A robotic lawn mower needs 20,000 of these a year: the shaft that takes one driven wheel's weight and passes it the motor's torque. The gearbox must feel no wheel load. Distances run outward from the gearbox's face.

Requirements:
- Gearbox shaft: 8 mm, 22 long, with a 3 x 16 mm slotted spring pin (ISO 8752) across it at 6. A plate and pilot fill the first 2.5 mm.
- Bearings: bore 17 from 9 to 16, bore 12 from 29 to 37. Both are pressed on, the second from the wheel's end. The housing's bore between them is 28.6 mm.
- Seal lip for a 12 mm shaft, within 38 to 45.
- Wheel hub: 12.2 mm bore with flats 10.15 apart, from 72 to 103. An M6 screw at the end holds it and reaches 10.4 mm in.
- 350 N across the shaft at 99, and 6.4 N m.
- Wet grass outside the seal.

Stainless 303 turns easily and stands the wet. The bending peaks at the outer bearing: 350 N x 66 mm over a 12 mm section is about 136 MPa, below the steel's yield of roughly 240.

The motor end is a 17 mm journal with an 8.5 mm bore. The gearbox shaft stands in it with 0.25 mm of air all round, and its pin turns the axle through a slot 3.6 wide and 4.5 deep. Torque passes and wheel load does not. A 3 mm spring pin is 3.3 to 3.5 across when free, and its ends, 4 mm proud of the gearbox shaft on each side, spring open toward that. A slot of 3.1 would be up to 0.4 mm too narrow to slide over them; 3.6 clears the widest by 0.1.

A 20 mm collar and a 15 mm shoulder set the two bearings 13 mm apart. Both seats are 0.01 mm over size for a press fit. Beyond the outer one the shaft drops to 11.95, so that the bearing slides up to its seat.

Two flats 10 mm across are milled on the last 31 mm. They drive the wheel, and where they end the hub finds its stop. The end is tapped M6, 13 deep.

The part in CadQuery (millimetres):

```python
"""Axle. Z runs outward from its motor end, which lies 3.5 from the gearbox's face. The constants for faces, bearings, flats and ends count from the mower's middle, where the gearbox's face is at 150."""

import math
import cadquery as cq

DRAFT = 0.6
SIDES = (1, -1)  # the two flats
WHEEL_FACE = 263
WELL_DEPTH = 10
BEARING_Y = 179
BEARING_W = 8
BACK_BEARING_Y = 159
BACK_BEARING_BORE = 17
BACK_BEARING_W = 7
AXLE_D, AXLE_FLATS, AXLE_STEP_D = 12, 10, 15
AXLE_PRESS, AXLE_PLAY = 0.01, 0.05  # k6 in both bearings; h11 beyond the outer one, so that it slides up to its seat
AXLE_COLLAR_D, AXLE_COLLAR_L, AXLE_BORE_D, AXLE_BORE_L, AXLE_TAP_L = 20, 4, 8.5, 19.5, 13
AXLE_START, AXLE_FLATS_Y = 153.5, 222
AXLE_END = WHEEL_FACE - WELL_DEPTH
AXLE_SLOT_W, AXLE_SLOT_L = 3.6, 4.5  # the spring pin's ends open to as much as 3.5


def lean(height, angle=DRAFT):
    return abs(height) * math.tan(math.radians(angle))


def axle_profile():
    """Radius and length from the motor's end: slotted journal, collar, shoulder, outer journal."""
    back, collar = (BACK_BEARING_BORE + AXLE_PRESS) / 2, BACK_BEARING_Y + BACK_BEARING_W - AXLE_START
    seat, r, shoulder, end = (AXLE_D + AXLE_PRESS) / 2, (AXLE_D - AXLE_PLAY) / 2, BEARING_Y - AXLE_START, AXLE_END - AXLE_START
    return [
        (back - 0.5, 0),
        (back, 0.5),
        (back, collar),
        (AXLE_COLLAR_D / 2, collar),
        (AXLE_COLLAR_D / 2, collar + AXLE_COLLAR_L),
        (AXLE_STEP_D / 2, shoulder - 1),
        (AXLE_STEP_D / 2, shoulder),
        (seat, shoulder),
        (seat, shoulder + BEARING_W),
        (r, shoulder + BEARING_W + 1),
        (r, end - 0.8),
        (r - 0.8, end),
    ]


end = AXLE_END - AXLE_START
tapped = end - AXLE_TAP_L
flats_start = AXLE_FLATS_Y - AXLE_START

axle = (
    cq.Workplane("XZ")
    .polyline([
        (AXLE_BORE_D / 2 + 0.4, 0),
        *axle_profile(),
        (3, end),
        (3, tapped),
        (2.5, tapped),
        (2.5, tapped - 4),
        (0, tapped - 4.9),
        (0, AXLE_BORE_L + lean(AXLE_BORE_D / 2, 20)),
        (AXLE_BORE_D / 2, AXLE_BORE_L),
        (AXLE_BORE_D / 2, 0.4),
    ])
    .close()
    .revolve(360, (0, 0, 0), (0, 1, 0))
)

flats = (
    cq.Workplane("XY", origin=(0, 0, flats_start))
    .pushPoints([(s * (AXLE_FLATS + AXLE_D) / 2, 0) for s in SIDES])
    .rect(AXLE_D, 2 * AXLE_D)
    .extrude(end - flats_start)
)
slot = cq.Workplane("XY").box(2 * AXLE_COLLAR_D, AXLE_SLOT_W, AXLE_SLOT_L, centered=(True, True, False))

result = axle.cut(flats).cut(slot)
```
